This piece turns on a desktop arm's base joint and carries its shoulder joint. Origin: shoulder axis, along y; x forward, z up; left is -y, as seen from the front; angles in x-z from +x.

- Base output: faces up at z = -53.5 about x = y = 0, inside a 44 hole. Pilot 12; six M3 on 32 from 0°, three 3 mm dowels between, from 30°. The fixed pedestal's top is z = -50; its groove takes a 4 mm stop pin at x 18.9, y -27.
- Shoulder module: face y = -28, body 70 across to y = 32, spigot 46, seven M4 on 56 from 205.7°, dowel at 218.6°. Peak 60 N m.
- Arm cheeks: inner faces y = ±36. The left one's groove, 4.3 deep, takes a 6 mm stop pin at radius 27.5, 283°.
- Rest buffer: M6 stud at x -65, y 13, base z = -40; 1.3 kN down.
- Cable block: two M4 at x 27, y ±15.5, z -44.5.

Indoors; 300 a year.

The stop pin decides the material. 60 N m at 27.5 mm is 2.2 kN, and as the pin is loaded beyond its seat, the seat sees about 300 MPa. That is more than 6061 bears, so I mill the bracket from 7075-T6 and anodise it. A boss 2.5 high lengthens the pin's seat and still clears the cheek by 0.5.

One block gives a 9 mm base and a 5 mm upright with no joint between them. The upright takes the module's spigot, and a leg hollowed to 71 mm follows the 70 mm module down to the base. A 40 mm boss underneath reaches the base output through its hole.

The buffer stands on a tail running back from the base. Where it leaves the block it is 39 wide and 9 thick: 1,300 N × 41 mm / 526 mm³ = 101 MPa. Both stop pins are pressed into holes 0.02 under size. The front face is tapped for the cable block.

The model, in CadQuery:

```python
"""Shoulder bracket."""

import math
import cadquery as cq

SHOULDER_HEIGHT = 130
M3_CLEAR, M3_BORE = 3.4, 6  # ISO 4762 heads
M4_PITCH, M4_CORE, M4_CLEAR = 0.7, 3.3, 4.5  # ISO metric coarse
LEAD = 0.5  # lead-in on bores and spigots
SLIP = 0.05
CLOCK_PIN, LINK_PIN = 3, 4  # ISO 2338 dowels
TIGHT = 0.02  # the seats of dowels and ball bearings, under their size

# The base module, whose output carries the bracket
BASE_HEAD = 38  # of the output flange
BASE_OUTPUT_PCD = 32
BASE_GRIP = 7  # of the output screws
OUTPUT_PROUD = 2
PILOT_D = 12

# The large module, which is mounted on the upright
LARGE_D = 70
LARGE_SPIGOT = 46
LARGE_HOLES = 7
LARGE_PHASE = -9.9  # angle of the first mounting hole
LARGE_MOUNT_PCD = 56

PEDESTAL_TOP = 80
PEDESTAL_ROOF = 5.5
STOP_R = 33
STOP_ANGLE = 305
STOP_SEAT = 6.5
J2_FACE, J2_SPIN, UPRIGHT_THICK, UPRIGHT_R = 28, 215.6, 5, 33
BRACKET_X, BRACKET_Z, BRACKET_RIGHT = (-24, 27), (-49, -40), 24
LEG_FRONT, LEG_HEEL, CRADLE_Y = 19, 5, -19
PLUG_RELIEF = (7, 20)  # the base's right front corner is cut back to this x and y, for the lead of J2's plug as it is drawn
LUG_ANGLE, LUG_R, LUG_WIDTH = 77, 38.5, 6
REST_PIN_D = 6
REST_R = 27.5
REST_ANGLE = 283
REST_BOSS = (11, 2.5)
BUFFER_STUD_D = 6
BUFFER_X = -65
TAIL_R, TAIL_LEFT = 11, -15
BUFFER_Y = BRACKET_RIGHT - TAIL_R  # the buffer stands to the right, and the loop of J2's outgoing lead passes in front of it
BLOCK_SCREWS = [(y, -44.5) for y in (-15.5, 15.5)]
BLOCK_THREAD = 7.5


def left(y):
    """The plane y to the left of the middle, looking left; it is drawn in x and z."""
    return cq.Workplane("XZ", origin=(0, -y, 0))


def level(z):
    return cq.Workplane("XY", origin=(0, 0, z))


def under_side(z):
    """The level plane at z, looking down."""
    return cq.Workplane(cq.Plane(origin=(0, 0, z), xDir=(1, 0, 0), normal=(0, 0, -1)))


def polar(r, angle):
    return r * math.cos(math.radians(angle)), r * math.sin(math.radians(angle))


def circle_of(d, count, first=0):
    return [polar(d / 2, first + k * 360 / count) for k in range(count)]


def make_upright(outer, leg):
    under = BRACKET_Z[0]
    lug = (
        left(outer)
        .polyline([
            (UPRIGHT_R - 2, -LUG_WIDTH),
            (LUG_R, -LUG_WIDTH / 2),
            (LUG_R, LUG_WIDTH / 2),
            (UPRIGHT_R - 2, LUG_WIDTH),
        ])
        .close()
        .extrude(-UPRIGHT_THICK)
        .rotate((0, 0, 0), (0, -1, 0), LUG_ANGLE)
    )
    return (
        left(outer).circle(UPRIGHT_R).extrude(-UPRIGHT_THICK)
        .union(left(outer).polyline(leg).close().extrude(-UPRIGHT_THICK))
        .edges("|Y")
        .filter(lambda e: under + 1 < e.Center().z < -1)
        .fillet(9)
        .union(lug)
        .edges("|Y")
        .filter(lambda e: e.Center().z > 1 and math.hypot(e.Center().x, e.Center().z) < UPRIGHT_R + 0.01)
        .fillet(6.5)
    )


def make_base():
    (back, front), (under, top), outer = BRACKET_X, BRACKET_Z, J2_FACE + UPRIGHT_THICK
    # where the tail's left side leaves its round end
    dx, dy = back - BUFFER_X, TAIL_LEFT - BUFFER_Y
    x, y = polar(TAIL_R, math.degrees(math.atan2(dy, dx) - math.acos(TAIL_R / math.hypot(dx, dy))))
    return (
        level(under)
        .moveTo(back, -outer)
        .lineTo(LEG_FRONT, -outer)
        .lineTo(front, CRADLE_Y - 3)
        .lineTo(front, PLUG_RELIEF[1])
        .lineTo(PLUG_RELIEF[0], BRACKET_RIGHT)
        .lineTo(BUFFER_X, BRACKET_RIGHT)
        .threePointArc((BUFFER_X - TAIL_R, BUFFER_Y), (BUFFER_X + x, BUFFER_Y + y))
        .lineTo(back, TAIL_LEFT)
        .close()
        .extrude(top - under)
        .edges("|Z")
        .edges(cq.selectors.NearestToPointSelector((back, TAIL_LEFT, (under + top) / 2)))
        .fillet(5.5)
    )


def make_shoulder_bracket():
    (back, front), (under, top), outer = BRACKET_X, BRACKET_Z, J2_FACE + UPRIGHT_THICK
    output = PEDESTAL_TOP - PEDESTAL_ROOF - SHOULDER_HEIGHT + OUTPUT_PROUD
    leg = [(back, under), (LEG_FRONT, under), (LEG_FRONT, -20), (back, -20)]
    rest = [polar(REST_R, REST_ANGLE)]
    first = J2_SPIN + LARGE_PHASE

    # Cradle, upright and base
    bracket = (
        left(outer).polyline(leg).close().extrude(-(outer + CRADLE_Y))
        .cut(left(J2_FACE).circle((LARGE_D + 1) / 2).extrude(-J2_FACE))
        .union(make_upright(outer, leg))
        .union(make_base())
    )

    # Rounded heel
    mid = LEG_HEEL * (1 - math.sqrt(0.5))
    heel = (
        left(outer)
        .moveTo(back + LEG_HEEL, under)
        .threePointArc((back + mid, under + mid), (back, under + LEG_HEEL))
        .lineTo(back - LEG_HEEL, under + LEG_HEEL)
        .lineTo(back - LEG_HEEL, under - LEG_HEEL)
        .lineTo(back + LEG_HEEL, under - LEG_HEEL)
        .close()
        .extrude(-(outer + CRADLE_Y))
    )
    bracket = bracket.cut(heel)

    # Seat on the output: the bore for the pilot, six sunk screws and three dowels
    bracket = (
        bracket
        .union(level(output).circle(BASE_HEAD / 2 + 1).extrude(under - output))
        .copyWorkplane(under_side(output))
        .pushPoints([(0, 0)])
        .cskHole(PILOT_D, PILOT_D + 2 * LEAD, 90)
        .copyWorkplane(level(top))
        .pushPoints(circle_of(BASE_OUTPUT_PCD, 6))
        .cboreHole(M3_CLEAR, M3_BORE, top - output - BASE_GRIP)
        .copyWorkplane(level(top))
        .pushPoints(circle_of(BASE_OUTPUT_PCD, 3, 30))
        .hole(CLOCK_PIN + SLIP)
    )

    # Mount of J2, with the boss for the rest pin
    bracket = (
        bracket
        .union(left(outer).pushPoints(rest).circle(REST_BOSS[0] / 2).extrude(REST_BOSS[1]))
        .copyWorkplane(cq.Workplane("ZX", origin=(0, -J2_FACE, 0)))
        .pushPoints([(0, 0)])
        .cskHole(LARGE_SPIGOT, LARGE_SPIGOT + 2 * LEAD, 90)
        .copyWorkplane(left(outer))
        .pushPoints(circle_of(LARGE_MOUNT_PCD, LARGE_HOLES, first))
        .hole(M4_CLEAR, UPRIGHT_THICK)
        .copyWorkplane(left(outer))
        .pushPoints([polar(LARGE_MOUNT_PCD / 2, first + 90 / LARGE_HOLES)])
        .hole(CLOCK_PIN + SLIP, UPRIGHT_THICK)
        .copyWorkplane(left(outer + REST_BOSS[1]))
        .pushPoints(rest)
        .hole(REST_PIN_D - TIGHT, UPRIGHT_THICK + REST_BOSS[1])
    )

    # Buffer stud, and two shallow slots in the left face
    bracket = (
        bracket
        .copyWorkplane(level(top))
        .pushPoints([(BUFFER_X, BUFFER_Y)])
        .hole(BUFFER_STUD_D, top - under)
        .cut(left(outer).pushPoints([(-5, -42.5)]).slot2D(24, 6).extrude(-2))
        .cut(left(outer).pushPoints([(12, -38)]).slot2D(10, 5, 90).extrude(-2))
    )

    # Blind tapped holes, drilled two pitches deeper than their thread
    face = cq.Workplane("YZ", origin=(front, 0, 0))
    bracket = (
        bracket
        .copyWorkplane(face)
        .pushPoints(BLOCK_SCREWS)
        .hole(4, BLOCK_THREAD)
        .copyWorkplane(face)
        .pushPoints(BLOCK_SCREWS)
        .hole(M4_CORE, BLOCK_THREAD + 2 * M4_PITCH)
    )

    # A blind reamed hole for the stop pin, drilled a millimetre deeper
    stop = [polar(STOP_R, -STOP_ANGLE)]
    return (
        bracket
        .copyWorkplane(under_side(under))
        .pushPoints(stop)
        .hole(LINK_PIN - TIGHT, STOP_SEAT)
        .copyWorkplane(under_side(under))
        .pushPoints(stop)
        .hole(LINK_PIN - 0.2, STOP_SEAT + 1)
    )


result = make_shoulder_bracket()
```
